- Keeps a pool cleaner's wheel on its fixed stub axle, and shields the outer wheel bearing from sand.
- Datum: the flat end of the axle, 13.9 mm across inside its chamfer. The axle itself is 14.9 mm.
- An M8 screw with a 24 mm head clamps the part against that end.
- The ball bearing's outer face lies 0.4 mm inboard of the datum. Its inner ring is 15 mm in bore, with a 0.6 mm chamfer at each end, and 19.1 mm outside, and stands still. Its outer ring, up to 28 mm, turns with the wheel and must not be touched.
- The wheel's bore round the part is 28.3 mm.
- The wheel keeps its 0.4 mm of end play.
- Worst load: 30 N outward, when the cleaner is dragged sideways on one wheel.
- Chlorinated water with grit.
- 60,000 a year.

The part must stop the inner ring, miss the outer one and still cover the bearing. A flat disc would rub, so the inboard face is stepped: a land 18.4 mm across meets the inner ring, and the rest lies 0.6 mm back.

The outside is 27 mm, which leaves about 0.65 mm to the turning wheel. That keeps coarse grit out without contact. The 8.4 mm hole clears the M8 screw. Thickness is 3 mm, or 2.4 mm outside the land.

At 30 N the land presses on the ring's flat face, about 60 mm², with 0.5 MPa. Plastic is ample, and acetal slides well and doesn't rust. It is injection moulded, parted at its outer face, so the stepped side comes from one mould half.

CAD program (build123d, mm):

```python
"""Hub washer."""

from build123d import *

BEARING_LAND = 19.2
HUB_WASHER_D = 27
HUB_WASHER_T = 3


def outline(points, plane=Plane.XZ):
    with BuildSketch(plane) as sketch:
        with BuildLine():
            Polyline(*points, close=True)
        make_face()
    return sketch.sketch


with BuildPart() as washer:
    revolve(outline([(4.2, 0), (BEARING_LAND / 2 - 0.4, 0), (BEARING_LAND / 2, 0.6), (HUB_WASHER_D / 2, 0.6), (HUB_WASHER_D / 2, HUB_WASHER_T), (4.2, HUB_WASHER_T)]), Axis.Z)

result = washer.part
```
